A welded cabinet frame for a 210 kg laser station needs members that tie its four long rails together: six run across, three at the top and three at the bottom, and four stand upright at the corners. The rails are 50 mm square steel tube, and their centre lines lie 644 mm apart both across and in height. Sheet skins and a table lie flat on the frame's outer faces, so nothing may stand proud of the rails. The worst-placed member takes 800 N at mid-span from the machine parts above it. We need 2,000 a year.

Rails 50 mm wide on 644 mm centres leave 594 mm between their faces, the same in both directions. So one length serves as cross bar and as corner post, with square saw cuts and no holes.

The section is 50 mm square tube, so every outer face lies flush with the rails for the skins and the table. A 2 mm wall is enough: with simply supported ends, 800 N at mid-span gives 800 x 594 / 4 = 119 N m, about 21 MPa and 0.12 mm of sag. Welded ends make it stiffer still.

S235 welds to the steel rails without special care. Sawing from stock tube needs no tooling, and one part number keeps the saw at a single stop.

The part in CadQuery (millimetres):

```python
"""Frame bar."""

import cadquery as cq

TUBE = 50
TUBE_R = 5
BAR_WALL = 2
BAR_L = 594

wall = BAR_WALL
length = BAR_L
side = TUBE
r = TUBE_R

bore = (
    cq.Workplane("XZ")
    .rect(side - 2 * wall, side - 2 * wall)
    .extrude(length / 2, both=True)
    .edges("|Y")
    .fillet(r - wall)
)
tube = (
    cq.Workplane("XZ")
    .rect(side, side)
    .extrude(length / 2, both=True)
    .edges("|Y")
    .fillet(r)
    .cut(bore)
)

result = tube
```
